The controller, servo drive and power supply of a bench tester ride on a drawer that slides out through the rear wall. Origin: middle of its rear edge, underside; y is negative into the machine, mm.

It runs in two plastic runners whose grooves are 2.5 high, with floors at x ±170.5. There is room to y −415, and 12 below, but the sill of the opening in the rear wall, at y 0, lies only 4.1 below the sheet. The M4 units' screw ends reach 3.1 below it. A cover at the rear is screwed to it by M4 at x ±120, z 15.

To be mounted on top:
- M4: rail (±157,−120), ducts (±120,−205/−38), drive (−154/−6,−370/−270)
- M3 from below: supply (48/128,−388/−328)
- M3 standoffs for a circuit board: (38/148,−301/−241) and (100,−254)
- M4 earth stud: (−70,−395)

These weigh 2.6 kg. The electrician needs something to pull by, and must be able to swap the M4 units from above. Ten a year.

The grooves fix much of this: a sheet 1.9 mm thick fits their 2.5 mm height, and 340 mm of width leaves 0.5 mm at each side. The question is sag across the runners. Sheet and units weigh about 4.7 kg, or 46 N, and spread over the span they bend 1.9 mm of steel by about 0.5 mm. Inside there is 12 mm free below, but the sill of the rear opening leaves 4.1 mm. Screw ends take 3.1 mm of that and the sag 0.5 mm, so 0.5 mm remains. No stiffening folds are needed, but the drawer must be held level as it comes out.

The rear edge is bent up 25 mm. That lip is the handle, and it takes the cover's screws in press nuts. Left as the laser cuts them, its edges would be sharp where fingers pull 4.7 kg by them, so they are broken by 0.3 mm all round. The break runs on along the sides that slide in the grooves. The holes for press nuts stay sharp, because the nuts grip by that edge.

Units held by M4 screws get press nuts too, so one person can change them from above. The board stands on pressed-in standoffs.

The two leading corners are cut back by 3 mm to find the grooves. The sheet is 410 mm long, laser cut from galvanised steel and bent once. Zinc needs no paint and leaves bare metal for the earth stud.

The model, in CadQuery:

```python
"""Drawer. y = 0 is the back of its lip, by which it is pulled and screwed to the service cover."""

import cadquery as cq

CLEARANCE = {3: 3.4, 4: 4.5, 5: 5.5, 6: 6.6}
REAR = 270
EDGE_BREAK = 0.3
TRAY_T = 1.9
DRAWER_X = 10
DRAWER_W = 340
DRAWER_L = 410
DRAWER_LIP = 25
DRAWER_BEND_R = 2
DRAWER_SCREWS = [(-120, 15), (120, 15)]
DIN_Y = 150
DIN_SCREWS = (-157, 157)
DUCT_YS = (65, 232)
DUCT_SCREWS = (-120, 120)
SUPPLY_AT, SUPPLY_SCREWS = (98, -88), [(-40, -30), (40, -30), (-40, 30), (40, 30)]
DRIVE_AT, DRIVE_SCREWS = (-70, -50), [(x, y) for x in (-74, 74) for y in (-50, 50)]
BOARD_AT = (103, -1)
BOARD_HOLES = [(x, y) for x in (-55, 55) for y in (-30, 30)] + [(7, 17)]
DRAWER_EARTH_AT = (-60, -125)


def drilled(d, points, plane="XY", origin=(0, 0, 0)):
    """Cutters through the sheet, from each point on the plane."""
    return cq.Workplane(plane, origin=origin).pushPoints(points).circle(d / 2).extrude(TRAY_T)


CLINCH = {4: (5.4, 7.9, 2), 6: (8.7, 11, 4)}  # shank, body, height
DRAWER_NUTS = {
    "rail": [(DRAWER_X + x, DIN_Y) for x in DIN_SCREWS],
    "duct": [(DRAWER_X + x, y) for y in DUCT_YS for x in DUCT_SCREWS],
    "drive": [(DRIVE_AT[0] + x, DRIVE_AT[1] + y) for x, y in DRIVE_SCREWS],
}

shift = (-DRAWER_X, -REAR, 0)
bend = DRAWER_BEND_R + TRAY_T
drawer = (
    cq.Workplane("YZ")
    .moveTo(-DRAWER_L, 0)
    .lineTo(-bend, 0)
    .tangentArcPoint((0, bend), relative=False)
    .lineTo(0, DRAWER_LIP)
    .lineTo(-TRAY_T, DRAWER_LIP)
    .lineTo(-TRAY_T, bend)
    .tangentArcPoint((-bend, TRAY_T), relative=False)
    .lineTo(-DRAWER_L, TRAY_T)
    .close()
    .extrude(DRAWER_W / 2, both=True)
)
drawer = drawer.edges("|Z").edges("<Y").chamfer(3)
# All round the lip, for the fingers, and on along the sides. The holes come after it: press nuts grip by a sharp edge
drawer = drawer.edges().filter(lambda e: e.Center().z > DRAWER_LIP / 2).chamfer(EDGE_BREAK)
drawer = (
    drawer.cut(drilled(CLINCH[4][0], DRAWER_SCREWS, "XZ"))
    .cut(drilled(CLINCH[4][0], sum(DRAWER_NUTS.values(), []), origin=shift))
    .cut(drilled(CLEARANCE[3], [(SUPPLY_AT[0] + x, SUPPLY_AT[1] + y) for x, y in SUPPLY_SCREWS], origin=shift))
    .cut(drilled(4.2, [(BOARD_AT[0] + x, BOARD_AT[1] + y) for x, y in BOARD_HOLES], origin=shift))  # M3 clinch standoffs
    .cut(drilled(4, [DRAWER_EARTH_AT], origin=shift))  # M4 clinch stud
)

result = drawer
```
